Two spring cans lie side by side along a robot's arm. This part closes their upper ends and passes their pull to a bearing eye. One per robot, 150 a year.

Datum: the middle between the cans.

- Cans: tubes of 101.6 mm outside, centred 56 mm to either side. They must not shift sideways.
- Two M10 tie rods draw the cans together lengthwise. They run 42 mm from the middle, square to the line of the cans.
- The eye is a 19.05 mm plate. Its tang, 31 mm wide and 12 mm long, enters at the middle, its width along the line of the cans. It pulls with up to 8.3 kN.
- For service the springs must be held from outside, on each can's axis, with 2.2 kN each, while the eye is off its pin.
- The arm's flank lies 80 mm from the line of the cans.

One plate can seat the tubes, hold the ties and carry the eye. I use 15.88 mm S235, laser-cut to a slot shape of 223.6 × 111.6 mm, which follows both tubes and stays 56 mm from their line, clear of the arm.

Round seats of 102 mm, milled 3 mm deep, keep the tubes from shifting. The eye's tang enters a 31.4 × 19.45 mm slot and is welded, so the slot sets its direction. Two 11 mm holes pass the tie rods close by, which keeps the path from eye to ties short.

For service, an M12 thread on each can's axis takes a jack screw that pushes on the springs. That bends the plate about its middle, where slot and tie holes leave 70 mm of width: 2.2 kN × 56 mm / 2,950 mm³ = 42 MPa. The thickness covers this and gives the jack screws about 13 mm of thread below the seat.

The part in FreeCAD (millimetres):

```python
"""Head plate, drawn upside down: the cans' seats are in its top face, and the eye's side is z = 0."""

import FreeCAD as App
import Part
from FreeCAD import Vector

LID = 15.88
PLATE = 19.05
CLEAR = {4: 4.5, 5: 5.5, 6: 6.6, 8: 9, 10: 11, 12: 13.5, 16: 17.5, 20: 22}

TANG = 31
CAN = 101.6
CAN_AT = 56
CAN_SINK = 3
TIE_AT = 42
CANS, TIES = [(-CAN_AT, 0), (CAN_AT, 0)], [(0, -TIE_AT), (0, TIE_AT)]


def holes(points, d, depth, through=False):
    """Tools for like holes in the top face."""
    bottom = LID - depth - 0.5 * through
    return [Part.makeCylinder(d / 2, LID + 0.5 - bottom, Vector(x, y, bottom)) for x, y in points]


r = (CAN + 10) / 2
outline = Part.Wire([
    Part.LineSegment(Vector(-CAN_AT, -r, 0), Vector(CAN_AT, -r, 0)).toShape(),
    Part.Arc(Vector(CAN_AT, -r, 0), Vector(CAN_AT + r, 0, 0), Vector(CAN_AT, r, 0)).toShape(),
    Part.LineSegment(Vector(CAN_AT, r, 0), Vector(-CAN_AT, r, 0)).toShape(),
    Part.Arc(Vector(-CAN_AT, r, 0), Vector(-CAN_AT - r, 0, 0), Vector(-CAN_AT, -r, 0)).toShape(),
])
piece = Part.Face(outline).extrude(Vector(0, 0, LID))

length, width = TANG + 0.4, PLATE + 0.4
eye = Part.makeBox(length, width, LID + 1, Vector(-length / 2, -width / 2, -0.5))

features = [
    eye,
    # tube seats
    *holes(CANS, CAN + 0.4, CAN_SINK),
    # tie rods
    *holes(TIES, CLEAR[10], LID, True),
    # jack screws, which hold the springs while the balancer is off its pins
    *holes(CANS, 12, LID, True),
]
for tool in features:
    piece = piece.cut(tool)

result = piece.removeSplitter()
Part.show(result)
```
